- Holds a servo and a ball bearing in line at the upper-arm roll joint of a small robot arm.
- Datum: servo's front face z = 0, on its output axis; mm.
- Servo below: M2 threads at (8.3, ±10.25). Its 20 mm horn turns in front of the face, up to z = 5.
- Bearing 30 x 42 x 7 from z = 8.5 to 15.5.
- Between them a three-wire lead, 3.9 high, lies in a flat spiral and winds over ±170°. It comes up from the servo side at 150° and never bends tighter than 10 mm radius.
- The arm's two shells offer seats at z = 0, reached by M2.5 screws from below at (±8, ±25). From z = 6.2 up their bore is 45.4.
- Carries about 1 N m of bending, and 2.9 N m about the axis at stall.
- 300 a year.

Servo and bearing must share an axis to within hundredths, so the part is a cup turned from 6061 bar. Aluminium also suits the room: a 42 mm ring in a 45.4 mm bore leaves a wall of only 1.5 mm at 45 mm outside.

The bearing seat is 42.03 mm. The ring slips in and is bonded, since so thin a ring bears no press fit. A 1.2 mm lip stops it and leaves 5.3 mm of height over the 2 mm floor for the lead. The lead enters by a 5 mm radial slot.

The horn passes a 21 mm centre hole. Two countersunk screws centre the servo without play; they sit 20.5 mm apart, so at stall each carries 2.9 / 0.0205 = 141 N.

A 58 mm flange is turned on, then milled down to two ears 26 mm wide and 6 mm thick. Each has two M2.5 threads, and 6 mm fillets run into the cup.

The part in CadQuery (millimetres):

```python
"""Upper arm carrier."""

import cadquery as cq

CLEAR = {2: 2.4, 2.5: 2.9, 3: 3.4, 4: 4.5, 5: 5.5}
SUNK_HEAD = {2: 4.48, 2.5: 5.6}  # countersunk screws centre what they hold, and leave it no play
CHAMFER = 0.3
SLIP = 0.03  # thin bearing rings bear no press fit: they slip on, and in aluminium are bonded with a releasable retaining compound
NOSE_HOLES = [(8.3, -10.25), (8.3, 10.25)]
BEARING_OUTSIDE = 42
BEARING_WIDTH = 7
SEAT_LIP_T = 1.2
BEARING_RISE = 8.5  # from a servo's front face to its bearing; the lead's spiral lies between them
OUTSIDE = 45
FLANGE = (58, 0, 6)  # flange: diameter, from and to z
FLOOR = 2
CENTRE = 21
LIP = 39.4
ROOM = 42
LEAD_AT = 150
LEAD_SLOT_W = 5
EAR_W = 26
EAR_ROOT = 6
EAR_SCREWS = [(x, y) for y in (-25, 25) for x in (-8, 8)]


def rods(d, z0, z1, places=((0, 0),)):
    """Cylinders along z at places (x, y)."""
    return cq.Workplane("XY", origin=(0, 0, z0)).pushPoints(places).circle(d / 2).extrude(z1 - z0)


def turned(profile):
    """A body of revolution about z from corners (diameter, z)."""
    return cq.Workplane("XZ").polyline([(d / 2, z) for d, z in profile]).close().revolve(360, (0, 0), (0, 1))


def radial_slot(width, radii, z, angle):
    """A round-ended slot whose ends' centres lie at two radii."""
    return (
        cq.Workplane("XY", origin=(sum(radii) / 2, 0, z[0]))
        .slot2D(radii[1] - radii[0] + width, width)
        .extrude(z[1] - z[0])
        .rotate((0, 0, 0), (0, 0, 1), angle)
    )


def carrier_bore(top):
    """Corners (diameter, z) from the bearing's end to the servo's."""
    ring = BEARING_OUTSIDE
    return [(ring + 2 * CHAMFER, top), (ring + SLIP, top - CHAMFER), (ring + SLIP, BEARING_RISE), (LIP, BEARING_RISE), (LIP, FLOOR),
            (CENTRE, FLOOR), (CENTRE, 0)]


def roll_carrier():
    """A cup with the servo screwed under its floor and the bearing in its mouth"""
    top = BEARING_RISE + BEARING_WIDTH
    lead_radius = (ROOM - LEAD_SLOT_W) / 2  # where the lead comes up through a carrier's floor
    return (
        turned([*carrier_bore(top), (OUTSIDE, 0), (OUTSIDE, top - CHAMFER), (OUTSIDE - 2 * CHAMFER, top)])
        .cut(rods(ROOM, FLOOR, BEARING_RISE - SEAT_LIP_T))
        .copyWorkplane(cq.Workplane("XY", origin=(0, 0, FLOOR)))
        .pushPoints(NOSE_HOLES)
        .cskHole(CLEAR[2], SUNK_HEAD[2], 90, depth=FLOOR)
        .cut(radial_slot(LEAD_SLOT_W, (0, lead_radius), (0, FLOOR), LEAD_AT))
    )


d, low, high = FLANGE
ears = (
    rods(d, low, high)
    .intersect(cq.Workplane("XY", origin=(0, 0, low)).rect(EAR_W, 2 * d).extrude(high - low))
    .union(rods(OUTSIDE, low, high))
    .edges("|Z")
    .filter(lambda edge: 1 < abs(edge.Center().y) < OUTSIDE / 2)
    .fillet(EAR_ROOT)
    .cut(rods(ROOM, low, high))
)
carrier = roll_carrier().union(ears)
carrier = carrier.cut(rods(2.5, low, high, EAR_SCREWS))  # M2.5

result = carrier
```
